A plastic sink with all the tanks must stay in line with the robot that serves it. This part ties the sink's rear wall, of welded PP, to a steel foot under the robot's beam.

Measured back from the wall's face, the foot begins at 70 mm, has a tapped M5 hole at 80 mm, and carries a leg whose face is at 95 mm. The foot's top is 5 mm above the floor on which the wall stands. Expect a push of 200 N in any level direction when someone leans on the sink, and spilt water or weak acid. The sink's place must be adjustable by about half a millimetre before it is fixed. 24 a year.

Since the sink's wall is PP, the lug is PP too and is hot-gas welded to it; a metal bracket would need screws through an exhaust wall.

It is a flat bar of 60 × 12 mm, 90 mm long. That length laps 20 mm onto the foot and stops 5 mm short of the leg. It lies on top of the foot, so the screw pulls it down without bending it.

A push of 200 N along the wall acts at 80 mm: 16,000 N·mm on a section of 12 × 60² / 6 = 7200 mm³ gives 2.2 MPa at the weld, low for PP. The 60 mm width does this work.

The hole is 6.6 mm for an M5 screw, so the sink can shift 0.8 mm each way before it is tightened. After that only friction holds the lug against the 200 N: at a coefficient of 0.25 the screw must clamp with 800 N. Under a bare 9.5 mm button head that is 22 MPa on the PP, which would creep and let the sink slip, so a 15 mm washer must go under the head; it brings the pressure down to 5.6 MPa. PP slackens even at that and can lose half the clamp, so the screw must be tightened to 1600 N, which takes about 1.6 N·m and puts 11 MPa under the washer, and to the same again a day later. Sawing and one drilled hole make the whole part.

The part in CadQuery (millimetres):

```python
"""Sink lug. Welded to the sink's rear wall, the back of its exhaust plenum, and screwed to a foot of the robot's beam, it keeps the tanks in line with the robot.

y runs to the rear from the machine's front, so the wall's face is at y = 820; z = 0 is the top of the foot.
"""

import cadquery as cq

CLEAR = {3: 3.4, 4: 4.5, 5: 5.5, 6: 6.6, 8: 9, 10: 11}

PLENUM_Y = (680, 820)
SINK_LUG = (60, 90, 12)
SINK_LUG_Y = 900

width, length, t = SINK_LUG

result = (
    cq.Workplane("XY", origin=(0, PLENUM_Y[1], 0))
    .box(width, length, t, centered=(True, False, False))
    .faces(">Z")
    .workplane(origin=(0, SINK_LUG_Y, t))
    .hole(CLEAR[6])
)
```
